When an exoskeleton's elbow drive cools, its 1.2 mm steel rope goes slack and can jump off the pulley. This part keeps it in the groove. It bears only the slack rope, never the drive's pull.

Datum: elbow axis; x forward, y up the arm, z outward (mm).

- Pulley: rim radius 31, z = 10 to 23. The groove is 2 wide at the rim, centred on z = 16.5.
- The rope lies round the lower half and leaves upward at x = +30 and −30.
- The fixed housing offers two holes, 1.7 in diameter and 7 deep, along z: at (−35, 6) from a face at z = 11, and at (−28, 16.2) from a face at z = 2.5.
- A forearm plate, up to z = 10, sweeps the space ahead of and below the pulley, and above it too when the elbow is well bent.
- Fitted after the pulley, but before the screw in the pulley's rim, whose head stands 2.4 proud at z = 18 to 22.8. Sweat.
- 10 a year.

The rope can escape anywhere on the lower half, so the guard must follow it from one side to the other. A single bent wire does that and takes little room. It is 1.5 mm stainless 304, which stands sweat.

The wire runs over the groove at 32.05 mm radius, 0.3 mm off the rim. Between it and the groove's edge 0.7 mm is left, too little for a 1.2 mm rope.

No foot can stand in front, where the forearm plate sweeps. The wire therefore dips to z = 12, passes 3 mm under the front rope, and goes back round the pulley's upper side to the second hole. There it still clears the plate by more than 1 mm.

Both legs run along z and are glued 7 mm deep, so the keeper drops in from outside. The front rope has to cross over the wire, so its bare end stays wound in the groove until the keeper is in, and is then led up. All corners are bent to one radius, 2.5 mm, so one tool makes them.

The model, in CadQuery:

```python
"""Tendon keeper."""

import math
import cadquery as cq

TENDON_Z = 16.5
HUB_R = 31
RIDGE_Z = 11
FLOOR_Z = 2.5
KEEPER_D = 1.5
KEEPER_BEND = 2.5
KEEPER_SUNK = 7
KEEPER_LOW_Z, KEEPER_RETURN, KEEPER_LEAD, KEEPER_REAR = 12, (18, 142), 2, (-35, 6)  # it dips under the front rope, and goes back over the pulley's top
KEEPER_GAP = 0.3
KEEPER_R = HUB_R + KEEPER_GAP + KEEPER_D / 2


def polar(radius, angle, z=0.0):
    return cq.Vector(radius * math.cos(math.radians(angle)), radius * math.sin(math.radians(angle)), z)


def keeper_feet():
    """Where the keeper's legs enter the ridge and the floor."""
    return cq.Vector(*KEEPER_REAR, RIDGE_Z), polar(KEEPER_R, KEEPER_RETURN[1], FLOOR_Z) + polar(KEEPER_BEND + KEEPER_LEAD, KEEPER_RETURN[1] + 90)


def keeper_path():
    """From the ridge, under the pulley in the groove's plane, and back over its top into the floor."""
    (rear, front), (first, last), sunk = keeper_feet(), KEEPER_RETURN, cq.Vector(0, 0, KEEPER_SUNK)
    guard_start, guard_mid, guard_end = [polar(KEEPER_R, a, TENDON_Z) for a in (180, 270, 360)]
    back_start, back_mid, back_end = [polar(KEEPER_R, a, KEEPER_LOW_Z) for a in (first, (first + last) / 2, last)]
    guard = cq.Edge.makeThreePointArc(guard_start, guard_mid, guard_end)
    back = cq.Edge.makeThreePointArc(back_start, back_mid, back_end)
    rear_leg = [rear - sunk, cq.Vector(*KEEPER_REAR, TENDON_Z), guard_start - polar(KEEPER_LEAD, 270), guard_start]
    dip = [guard_end, guard_end + polar(KEEPER_LEAD, 90), back_start - polar(KEEPER_LEAD, first + 90), back_start]
    front_leg = [back_end, cq.Vector(front.x, front.y, KEEPER_LOW_Z), front - sunk]
    return [*rounded(rear_leg, KEEPER_BEND), guard, *rounded(dip, KEEPER_BEND), back, *rounded(front_leg, KEEPER_BEND)]


def rounded(corners, radius):
    """Straights through the corners, joined by bends."""
    edges, start = [], corners[0]
    for a, b, c in zip(corners, corners[1:], corners[2:]):
        before, after = (b - a).normalized(), (c - b).normalized()
        reach = radius * math.tan(before.getAngle(after) / 2)
        assert (b - start).dot(before) > reach, f"no room for the bend at {b}"
        edges += [cq.Edge.makeLine(start, b - before * reach), cq.Edge.makeTangentArc(b - before * reach, before, b + after * reach)]
        start = b + after * reach
    return edges + [cq.Edge.makeLine(start, corners[-1])]


path = keeper_path()
keeper = (
    cq.Workplane("XY", origin=path[0].startPoint().toTuple())
    .circle(KEEPER_D / 2)
    .sweep(cq.Wire.assembleEdges(path), transition="transformed")
)

result = keeper
```
